Two toothed belts run at the back of a robot's elbow, and this part closes them off from paint mist and fingers. It comes off whenever a belt is tensioned. Places are (across, up) from the forearm's axis; depths run back from the flat plate it seats on.

- Seat: a plate of about 188 × 166 mm, 10 mm thick. Behind it the housing has M6 threads at (0, −84), (78, 43), (0, 61) and (−78, 43).
- Large pulleys on the axis: 78 mm across their belts, to 36 mm deep; a hub reaches 46 mm.
- Small pulleys at (±46, −46): 31 mm across, to 37 mm deep. They shift by 1 mm for tension.
- No load beyond knocks in handling.
- 400 needed a year.

A deep three-lobed hood would need a costly press tool in sheet metal, and 400 a year do not repay one. I cast it in A356 in sand, rim up, with 2° of draft so that the pattern draws.

The room follows the belts: 45 mm radius round the axis and 22 mm round each small pulley, 50 mm deep. That leaves 4 mm behind the longest hub and about 5 mm beside the belts, enough for rough cast walls and the tensioning shift. Walls are 5 mm. The corner radii, 12 mm outside and 7 mm inside, keep that thickness round the bend.

A 9 mm rim covers the whole plate and stiffens the open side. Only its face and the four screw holes with their seats are machined. There is no gasket: flange sealant on the face keeps the mist out, and is renewed each time the cover comes off. The heads bear 8 mm above the plate, outside the hood, so a straight key reaches them all.

The part in OpenSCAD (millimetres):

```openscad
// Belt cover. x runs forward along the forearm's axis, y across and z up. The cover seats on the plate at x = -35, and depths run from there toward -x.

$fn = 180;
eps = 0.01;

CLEARANCE = 6.6;
COUNTERBORE = 12;
DRAFT = 2;

function polar(radius, angle) = [radius * cos(angle), radius * sin(angle)];

function inset(circles, by) = [for (c = circles) [c[0], c[1], c[2] - by]];

// The hull of circles (u, v, radius) drawn from start down to end, narrowing by the draft, its far edge rounded; back lengthens it at the start.
module prism(circles, start, end, edge, back = 0) {
    slope = tan(DRAFT);
    steps = 24;
    hull()
        for (c = circles) {
            middle = c[2] - (start - end - edge) * slope - edge / cos(DRAFT);
            translate([c[0], c[1], 0])
                rotate_extrude()
                    polygon([
                        [0, start + back],
                        [c[2] + back * slope, start + back],
                        for (k = [0:steps])
                            let (a = DRAFT + (90 - DRAFT) * k / steps)
                                [middle + edge * cos(a), end + edge - edge * sin(a)],
                        [0, end]
                    ]);
        }
}

COVER_WALL = 5;
BOX_BACK = -25;
PLATE = 10;
MOTOR_BOX = [[0, -54, 40], [62, -60, 32], [49, 25, 45], [0, 32, 40], [-49, 25, 45], [-62, -60, 32]];
BELT_CENTRES = 65;
BELT_BEARINGS = [-135, -45];
BELT_RIM = BOX_BACK - PLATE;
BELT_COVER_FACE = -90;
BELT_ROOM = [[0, 0, 45], for (a = BELT_BEARINGS) [each polar(BELT_CENTRES, a), 22]];
BELT_COVER_SCREWS = [[0, -84], [78, 43], [0, 61], [-78, 43]];
SCREW_HEAD = BELT_RIM - 8;

// Clearance holes, and counterbores that reach sunk above the heads' seats.
module holes(sunk) {
    for (p = BELT_COVER_SCREWS)
        translate([p[0], p[1], SCREW_HEAD - sunk]) {
            cylinder(d = CLEARANCE, h = BOX_BACK - SCREW_HEAD + sunk);
            cylinder(d = COUNTERBORE, h = sunk);
        }
}

module belt_cover_outside() {
    prism(MOTOR_BOX, BELT_RIM, BELT_RIM - 9, 3);
    prism(inset(BELT_ROOM, -COVER_WALL), BELT_RIM - 1, BELT_COVER_FACE, 12);
}

module belt_cover_room() {
    prism(BELT_ROOM, BELT_RIM, BELT_COVER_FACE + COVER_WALL, 7, back = eps);
}

// Profiles lie in y and z, levels along x.
rotate([90, 0, 90])
    difference() {
        belt_cover_outside();
        belt_cover_room();
        holes(4);
    }
```
